- Keeps fingers out of the belt idler at the top of a robot's lift column, which can be seen through the column's open front.
- Datum: the robot's main axis, x right, y to the rear; z = 0 is the underside of the column's head plate.
- Idler: 26 across its flanges, x 21.5 to 33.5, axis at y 112, z −8.
- Fixing: M3 threads in the head plate at (23, 88.5) and (32, 88.5).
- To the left, a rubber stop ends at x 17. To the right, the column's wall begins at x 37.
- The arm's belt clamp rises in front of the idler to z −20, and up to 1.6 more when it runs into the stop.
- A finger may push on it with 10 N.
- 150 a year, indoors.

A small screen with a fixing foot is one strip of sheet with one bend. It is laser-cut from 1.5 mm 5052, which bends well at an inside radius of 1.5 mm, and is anodised. No tool has to be paid for.

The foot is 14 mm deep and lies under the head plate, on two M3 screws in 3.4 mm holes. The leg hangs with its rear face at y = 98, about 1 mm in front of the idler's flanges.

It is 18 mm wide, from x 18.5 to 36.5, which covers the idler's width and stays clear of stop and wall. Its length is 16 mm, so the lowest 5 mm of the idler stays uncovered. The rising belt clamp allows little more: 4 mm remain in normal travel and 2.4 mm when the arm hits its stop.

A 10 N push at the lower edge bends the sheet with 145 N mm, or about 21 MPa.

The model, in FreeCAD:

```python
"""Idler guard.

The origin lies at (27.5, 98, 0) from the brief's datum; here x points up, y to the front and z to the right.
"""

import math

import FreeCAD as App
import Part
from FreeCAD import Vector

SHEET_T = 1.5
GUARD_W = 18
GUARD_FOOT = 14
GUARD_HOLES = [(9.5, -4.5), (9.5, 4.5)]
IDLER_GUARD_H = 16


def bent_angle(leg, foot, width):
    """Sheet with one bend about z: the leg lies along -x, the foot along y."""
    z = -width / 2
    r = 2 * SHEET_T  # outer bend radius; the inner one is SHEET_T about the same centre

    def on_bend(radius):
        d = radius * math.sqrt(0.5)
        return Vector(-r + d, r - d, z)

    leg_outer = Vector(-leg, 0, z)
    bend_outer_1 = Vector(-r, 0, z)
    bend_outer_2 = Vector(0, r, z)
    foot_outer = Vector(0, foot, z)
    foot_inner = Vector(-SHEET_T, foot, z)
    bend_inner_1 = Vector(-SHEET_T, r, z)
    bend_inner_2 = Vector(-r, SHEET_T, z)
    leg_inner = Vector(-leg, SHEET_T, z)

    bent = Part.Wire([
        Part.LineSegment(leg_outer, bend_outer_1).toShape(),
        Part.Arc(bend_outer_1, on_bend(r), bend_outer_2).toShape(),
        Part.LineSegment(bend_outer_2, foot_outer).toShape(),
        Part.LineSegment(foot_outer, foot_inner).toShape(),
        Part.LineSegment(foot_inner, bend_inner_1).toShape(),
        Part.Arc(bend_inner_1, on_bend(SHEET_T), bend_inner_2).toShape(),
        Part.LineSegment(bend_inner_2, leg_inner).toShape(),
        Part.LineSegment(leg_inner, leg_outer).toShape(),
    ])
    return Part.Face(bent).extrude(Vector(0, 0, width))


height = IDLER_GUARD_H

sheet = bent_angle(height, GUARD_FOOT, GUARD_W)
for y, z in GUARD_HOLES:
    sheet = sheet.cut(Part.makeCylinder(3.4 / 2, SHEET_T, Vector(-SHEET_T, y, z), Vector(1, 0, 0)))

result = sheet
Part.show(result)
```
